- Two of these hold a miniature ball bearing on a push rod, one from each side. The rod moves a tail rotor's blade pitch.
- Rod: 2 mm bronze, plain. It slides but doesn't turn.
- Bearing: 2 mm bore; the inner ring is 3 mm across. Only that ring may be touched.
- Measured from the bearing's face, on one side: a turning lip 1.1 mm thick with a 4 mm hole.
- On the other side: a turning recess 7.5 mm wide and 2 mm deep. At the end of travel, a shaft's end comes to 5.1 mm from the bearing's face.
- The position must be adjustable along the rod.
- Thrust: 31 N at full pitch, up to 93 N if the servo stalls.
- Needed: 2 a year, alike for both sides.

A stepped ring with a set screw suits both sides. I turn it from brass, which cuts cleanly at this size, and ream it in the same chucking, so that the neck's face is square to the bore.

The neck is 3 mm across, the same as the inner ring, and 1.3 mm long. It passes the 1.1 mm lip and leaves 0.2 mm before the wider body.

The body is 6 mm across, 0.75 mm clear of the recess all round. Its wall is 2 mm, so an M2 x 2 set screw ends flush and nothing sticks out toward the turning part. At 3.5 mm long, the body has 0.75 mm of metal on either side of the thread.

Overall length is 4.8 mm, which leaves 0.3 mm to the shaft's end. The set screw's grip on a plain rod at 93 N has to be tested.

The part in CadQuery (millimetres):

```python
"""Rod collar."""

import cadquery as cq

SPIDER_BEARING = (2, 3, 5, 2.5)
WIRE_D = 2
ROD_COLLAR_D = 6
ROD_COLLAR_L = 3.5
ROD_COLLAR_NECK_L = 1.3
PITCH = {2: 0.4, 2.5: 0.45, 3: 0.5}
SLIP = 0.02


def collar(bore, neck_d, neck_l, d, length, edge):
    """Its neck touches a bearing's inner ring only."""
    top = neck_l + length
    return (
        cq.Workplane("XZ")
        .polyline([
            (bore / 2, 0),
            (neck_d / 2, 0),
            (neck_d / 2, neck_l),
            (d / 2 - edge, neck_l),
            (d / 2, neck_l + edge),
            (d / 2, top - edge),
            (d / 2 - edge, top),
            (bore / 2, top),
        ])
        .close()
        .revolve(360, (0, 0, 0), (0, 1, 0))
    )


def tapped(d, at, depth):
    """Tapped holes run on at the core size for two pitches."""
    plane = cq.Workplane("YZ", origin=at)
    thread = plane.circle(d / 2).extrude(-depth)
    core = plane.circle((d - PITCH[d]) / 2).extrude(-(depth + 2 * PITCH[d]))
    return thread.union(core)


ROD_COLLAR_SCREW_Z = ROD_COLLAR_NECK_L + ROD_COLLAR_L / 2

result = collar(
    WIRE_D + SLIP, SPIDER_BEARING[1], ROD_COLLAR_NECK_L, ROD_COLLAR_D, ROD_COLLAR_L, 0.2
).cut(tapped(2, (ROD_COLLAR_D / 2, 0, ROD_COLLAR_SCREW_Z), ROD_COLLAR_D / 2))
```
